Two of these posts hold up the battery and controller carrier of a hand truck, about 2 kg in all, inside a folded sheet panel. The panel's flanges are 174 mm apart inside, 1.5 mm thick, and have a 4.5 mm hole on the post's axis for an M4 × 10 screw at each end. Measured up from the lower flange's inside, two cross rails 12 mm high meet the post's inner side at 30.5 and 110.5 mm. They reach from 8.5 mm in front of the axis to 5.5 mm behind it, and are of weldable aluminium. A braking resistor sits on the rear of one post, held by M4 × 10 screws at 75.5 and 155.5 mm through its 2 mm feet, and it gets hot. The panel's sheet is 8.5 mm in front of the axis. Yearly need: 2,000.

This is a short column with a screw in each end, two welded rails and a warm resistor. A flat bar does all of it, sawn to 173.8 mm so that it slips between the flanges.

The bar is 8 × 12 mm in 6061-T6, which welds to the rails and carries the resistor's heat away. With 8 mm across, an M4 thread keeps 2 mm of metal on each side. The end threads are 10 mm deep, and the screws use about 8.4 mm of that after passing the flange.

The resistor's two M4 holes go right through the 12 mm depth, so drill and tap run out freely. Every post gets them, although only one carries the resistor. One part then serves left and right.

The model, in OpenSCAD:

```openscad
// Panel post. z runs up from its lower end, 0.1 above the lower flange's inside, and y to the rear.
//
// PANEL_LOW, PANEL_HIGH and DUMP_Z are heights above the floor.

$fn = 96;

SIDES = [-1, 1];  // lower, upper resistor hole
PANEL_LOW = 208;
PANEL_HIGH = 385;
PANEL_T = 1.5;
POST_W = 8;
POST_D = 12;
POST_THREAD = 10;
DUMP_Z = 325;
DUMP_HOLES = 80;

POST_FOOT = PANEL_LOW + PANEL_T + 0.1;
POST_L = PANEL_HIGH - PANEL_LOW - 2 * PANEL_T - 0.2;
DUMP_SCREWS = [for (s = SIDES) DUMP_Z + s * DUMP_HOLES / 2];

eps = 0.01;

module end_thread() {
    translate([0, 0, -eps]) {
        cylinder(r = 2, h = POST_THREAD + eps);  // M4
        cylinder(r = 1.65, h = POST_THREAD + 1.4 + eps);
    }
}

module post() {
    difference() {
        translate([-POST_W / 2, -POST_D / 2, 0])
            cube([POST_W, POST_D, POST_L]);
        end_thread();
        translate([0, 0, POST_L])
            mirror([0, 0, 1])
                end_thread();
        for (z = DUMP_SCREWS)
            translate([0, 0, z - POST_FOOT])
                rotate([-90, 0, 0])
                    cylinder(r = 2, h = POST_D + 2 * eps, center = true);  // M4
    }
}

post();
```
